- Joins a hot ceramic disc to a cooled mounting ring, as a vacuum wall: air at 1 bar inside, vacuum outside.
- Datum: the disc's flat back. The disc is at 500 °C and grows by about 5×10⁻⁶/K.
- The ring, at 150 °C, has a stop face 23.5 mm from the datum with a Ø68 bore. Towards the disc follow a Ø69.8 seat, 0.5 long, and then a Ø72 bore.
- A stiff ceramic ring, Ø72 to Ø88.5, backs the disc-side joint from above.
- Live terminals reach out to radius 28.5 inside; keep 3 mm from them.
- At most 75 W may pass through this part.
- 200 N on the disc's rim, at radius 150, must not damage it.
- Quantity: 200 a year.

The joint to the disc must survive 500 °C, so the metal has to grow like the ceramic. Kovar, at about 6×10⁻⁶/K, comes close.

The tube is Ø69.6 with a 0.8 wall. Over 22 mm of free length it conducts 17 × 173×10⁻⁶ × 350 / 0.022 ≈ 47 W; a 1.5 wall would pass 87 W. The rim load bends it to 200 × 150 / (π × 34.4² × 0.8) ≈ 10 MPa, with more near the flange, still to be tested.

The flange is Ø91 × 0.8 and gives a braze face nearly 10 mm wide. The part is spun from 1.2 sheet, which needs a bend radius: 1.5 on the vacuum side. The tube's outside and both flange faces are then turned, so the braze faces are flat. The terminals keep 5.5 mm of air.

CAD program (build123d, mm):

```python
"""Sleeve, standing on its braze face, which lies BOND above the disc's back. DISC_T and RING_TOP count from the disc's far face."""

from build123d import *

BOND = 0.05  # gap that braze fills
DISC_T = 12.5
FLANGE_D, WALL = 91, 0.8
SHEET, BEND_R = 1.2, 1.5  # the sleeve is spun thick, then turned outside and on both braze faces
RING_BORE = 68
RING_TOP = 41
LIP_H = 5
SLEEVE_Z = DISC_T + BOND
SLEEVE_H = RING_TOP - LIP_H - SLEEVE_Z
SLEEVE_D = RING_BORE + 2 * WALL
SKIM = (SHEET - WALL) / 2

with BuildPart() as sleeve:
    with BuildSketch(Plane.XZ) as section:
        with Locations((RING_BORE / 2, -SKIM)):
            Rectangle((FLANGE_D - RING_BORE) / 2, WALL + SKIM, align=Align.MIN)
            Rectangle(WALL, SLEEVE_H + SKIM, align=Align.MIN)
        fillet(section.vertices().sort_by_distance((SLEEVE_D / 2, WALL))[0], BEND_R)
        fillet(section.vertices().sort_by_distance((RING_BORE / 2, -SKIM))[0], BEND_R + SHEET)
    revolve()
    split(bisect_by=Plane.XY)  # the faced side of the flange

result = sleeve.part
```
